A printed cap closes the electronics of a robot joint, and grinding dust must stay out. The joint's barrel is cut at a slant, so the rim is an oval: from the barrel's axis its outer edge lies 76.8 mm away at one end, 82.4 mm at the other and 74 mm to each side. The housing's rim is 5 mm wide there and the cap's wall 2.5 mm, flush on the outside. When its three screws are in, the cap stands 1 mm off the housing. It is taken off for service now and then, and being thin it must not be bent by the seal. Make 100 a year.

Three screws round an oval of about 159 x 148 mm leave long stretches of thin cap with nothing pulling them down. A firm rubber seal would push the wall outward between the screws, so the seal has to be very soft: closed-cell foam with an adhesive back.

The free thickness is 1.5 mm in a 1 mm gap, squeezed by a third. That takes up the waviness of a printed rim and still springs back after the cap has been off.

The strip is 3 mm wide at the sides and, because of the slant, up to 3.3 mm at the ends. It lies under the cap's 2.5 mm wall, with 0.9 mm inside it at the sides, and stays on the housing's 5 mm rim. Its outer edge follows the barrel, 0.5 mm inside the housing's edge. The foam is cut square and the seam is slanted, so a strip flush with the housing would stand 0.5 mm past the cap's edge at the 82.4 mm end, where it would show and could be rubbed loose. At least 1.7 mm of the cap's wall still presses on it all round.

It is laser cut as one closed ring. The foam must therefore be free of chlorine, such as pure EPDM: PVC and neoprene give off hydrogen chloride under the laser. A strip laid round by hand would leave a joint where dust gets in, and a punching die isn't worth having for 100 a year.

CAD program (build123d, mm):

```python
"""Cap gasket 32. Stuck on the housing's seam, and squeezed by a third under the cap's rim.
Drawn flat and free: the origin is where the barrel's axis crosses the seam, and x points to the rim's end that lies 76.8 away."""

import math
from dataclasses import dataclass
from build123d import *

BEARINGS = {6802: (15, 24, 5), 6804: (20, 32, 7), 6805: (25, 37, 7), 6806: (30, 42, 7), 6808: (40, 52, 7)}
PILOT_PLAY = 0.04
LARGE_PILOT, LARGE_PILOT_PLAY = 80, 0.1  # play of the spigots from this diameter on
SEAT_PLAY = 0.025
SNAP_T = 1.5
SNAP_GROOVE = 1.6
RUNNING_GAP = 1
BAND_SEAT = 1
LEDGE = 4
GASKET_T = 1.5
GASKET_W = 3
GASKET_IN = 0.5  # from the housing's edge: cut square on a slanted seam, the foam would else stand past the cap's edge
O_RING_SEAT = 1.2
SEAL_W = 5
SNAP_ROOM = 1.8
BEARING_LIP = 1.5
SHIELD_FLANGE = 5
SHIELD_SPIGOT = 4.5
GEAR_BOSS = 3
RING_HUB_WALL = 4
V_RING_H = 6
CARRIER_T = 3
SPACER_L = 6
BOARD_T = 1.6
HEAD_T = 2.5
BRIDGE_T = 2
LANE_GAP = 1


def pilot_play(d):
    return LARGE_PILOT_PLAY if d >= LARGE_PILOT else PILOT_PLAY


@dataclass(frozen=True)
class Socket:
    """The end of a link that takes the next one's spigot, with radial screws under a band. z = 0 is its face, and z points in."""
    outside: float
    bore: float
    depth: float
    screw: int
    count: int

    band = property(lambda k: {3: 9, 4: 11.5}[k.screw])  # wide enough to cover screws that keep clear of the rim
    row = property(lambda k: {3: 5, 4: 6.5}[k.screw])
    screw_length = property(lambda k: {3: 8, 4: 10}[k.screw])
    seat = property(lambda k: k.outside - 2 * BAND_SEAT)
    spigot = property(lambda k: k.bore - pilot_play(k.bore))
    throat = property(lambda k: k.bore - 2 * LEDGE)


SHOULDER_SOCKET = Socket(150, 140, 14, 4, 16)


@dataclass(frozen=True)
class JointSize:
    """A size of joint. Its pieces share one origin, where the barrel's axis (z, toward the output) meets the branch's (x)."""
    gear: int
    # housing and cap
    belly: float
    front_d: float
    cap_d: float
    front: float
    back: float
    reach: float
    cap_near: float
    cap_far: float
    blend: float
    cap_edge: float
    wall: float
    branch: Socket
    output: Socket
    # strain wave gear with its crossed roller bearing
    ring_d: float
    ring_t: float
    ring_circle: float
    gear_l: float
    out_d: float
    out_circle: float
    wave_d: float
    bolt: int
    bolts: int
    ring_bolt_l: float
    out_bolt_l: float
    recess: float
    # motor
    casing_d: float
    casing_flange: float
    stator_d: float
    rotor_d: float
    stack: float
    coil: float
    bearing: int
    shaft_end: float
    shaft_bore: float
    screw: float
    # brake, encoders and wiring
    brake_d: float
    brake_l: float
    brake_screw_l: float
    encoder_d: float
    tube_bearing: int
    tube_bore: float
    wire: float
    tube_wire: float

    # stations along the axis, from the output to the cap
    flange_z = property(lambda s: s.front + RUNNING_GAP)
    mouth_z = property(lambda s: s.flange_z + s.output.depth)
    out_z = property(lambda s: s.flange_z + s.recess)
    wave_z = property(lambda s: s.out_z + O_RING_SEAT - V_RING_H)
    gear_z = property(lambda s: s.out_z - s.gear_l)
    seat_z = property(lambda s: s.gear_z - s.casing_flange)
    web_z = property(lambda s: s.seat_z - 2 * s.casing_flange)
    boss_z = property(lambda s: s.gear_z + GEAR_BOSS)
    seal_z = property(lambda s: s.boss_z - O_RING_SEAT - SEAL_W)
    snap_z = property(lambda s: s.seal_z - SNAP_ROOM)
    snap_groove = property(lambda s: (s.snap_z + SNAP_T - SNAP_GROOVE, s.snap_z + SNAP_T))
    front_bearing_z = property(lambda s: s.snap_z - BEARINGS[s.bearing][2])
    floor_z = property(lambda s: s.front_bearing_z - BEARING_LIP)
    stack_top = property(lambda s: s.floor_z - 1 - s.coil)
    stack_z = property(lambda s: s.stack_top - s.stack)
    shield_top = property(lambda s: s.stack_z - s.coil - 1)
    casing_z = property(lambda s: s.shield_top - SHIELD_SPIGOT)
    rear_bearing_z = property(lambda s: s.shield_top - BEARINGS[s.bearing][2])
    shield_z = property(lambda s: s.casing_z - SHIELD_FLANGE)
    brake_z = property(lambda s: s.shield_z - s.brake_l)
    hub_z = property(lambda s: s.brake_z - 0.5)
    shaft_z = property(lambda s: s.hub_z - 4)
    track_z = property(lambda s: s.shaft_z - 3)
    carrier_top = property(lambda s: s.track_z - 1 - HEAD_T)
    carrier_z = property(lambda s: s.carrier_top - CARRIER_T)
    tube_z = property(lambda s: s.carrier_top - 1 - BEARINGS[s.tube_bearing][2])
    board_top = property(lambda s: s.carrier_z - SPACER_L)
    board_z = property(lambda s: s.board_top - BOARD_T)
    bridge_z = property(lambda s: s.board_z - SPACER_L - BRIDGE_T)
    # diameters that follow from the others
    ring_pilot = property(lambda s: s.ring_d - pilot_play(s.ring_d))
    post_circle = property(lambda s: (s.casing_d + s.stator_d) / 2)
    board_d = property(lambda s: s.post_circle + 2 * s.screw + 2)
    board_hole = property(lambda s: s.tube_bore + 2)
    rotor_seat = property(lambda s: BEARINGS[s.bearing][0] + 3)
    lip_d = property(lambda s: BEARINGS[s.bearing][0] + 5)
    flange_o_ring = property(lambda s: s.wave_d + 4)
    tube_end = property(lambda s: BEARINGS[s.tube_bearing][0])
    ring_hub = property(lambda s: s.tube_end + 2 * RING_HUB_WALL)
    carrier_boss = property(lambda s: BEARINGS[s.tube_bearing][1] + SEAT_PLAY + 5)
    brake_circle = property(lambda s: s.brake_d - 2 * s.screw - 1)
    wire_way = property(lambda s: s.board_d / 2 + 1.2 + s.wire / 2)
    lane = property(lambda s: s.tube_wire + LANE_GAP)
    seam = property(lambda s: Plane((0, 0, (s.cap_near + s.cap_far) / 2 - s.back), x_dir=(s.belly, 0, s.cap_near - s.cap_far), z_dir=(s.cap_far - s.cap_near, 0, s.belly)))
    socket_at = property(lambda s: Pos(s.reach, 0, 0) * Rot(0, -90, 0))

    def radius(s, z):
        """The crowned outside of the barrel."""
        known = ((s.front, s.front_d / 2), (BELLY_Z, s.belly / 2), (-s.back, s.cap_d / 2))
        return sum(r * math.prod((z - b) / (a - b) for b, _ in known if b != a) for a, r in known)


BELLY_Z = 15
SIZE_32 = JointSize(
    32, belly=155, front_d=151, cap_d=136, front=86, back=110, reach=102, cap_near=20, cap_far=84, blend=10, cap_edge=6, wall=5, branch=SHOULDER_SOCKET, output=SHOULDER_SOCKET,
    ring_d=142, ring_t=24, ring_circle=132, gear_l=42, out_d=110, out_circle=100, wave_d=80, bolt=5, bolts=12, ring_bolt_l=40, out_bolt_l=14, recess=3,
    casing_d=118, casing_flange=6, stator_d=104, rotor_d=66, stack=30, coil=7, bearing=6808, shaft_end=36, shaft_bore=28, screw=3,
    brake_d=92, brake_l=20, brake_screw_l=25, encoder_d=64, tube_bearing=6805, tube_bore=21, wire=3.4, tube_wire=3.4)


def seam_point(s, angle, inset):
    """Where the barrel, less inset, meets the cap's seam; in the seam's own plane."""
    spot = s.seam.origin
    for _ in range(6):
        flat_way = Vector(s.radius(spot.Z) - inset, 0).rotate(Axis.Z, angle)
        spot = Vector(flat_way.X, flat_way.Y, s.seam.origin.Z - flat_way.X * (s.cap_far - s.cap_near) / s.belly)
    return tuple(s.seam.to_local_coords(spot))[:2]


def seam_outline(s, inset, arcs=16):
    with BuildLine() as outline:
        for k in range(arcs):
            ThreePointArc(*(seam_point(s, (k + part) * 360 / arcs, inset) for part in (0, 0.5, 1)))
    return outline.wire()


s = SIZE_32

rim, eye = (Face(seam_outline(s, inset)) for inset in (GASKET_IN, GASKET_IN + GASKET_W))
with BuildPart() as gasket:
    with BuildSketch():
        add(rim)
        add(eye, mode=Mode.SUBTRACT)
    extrude(amount=GASKET_T)

result = gasket.part
```
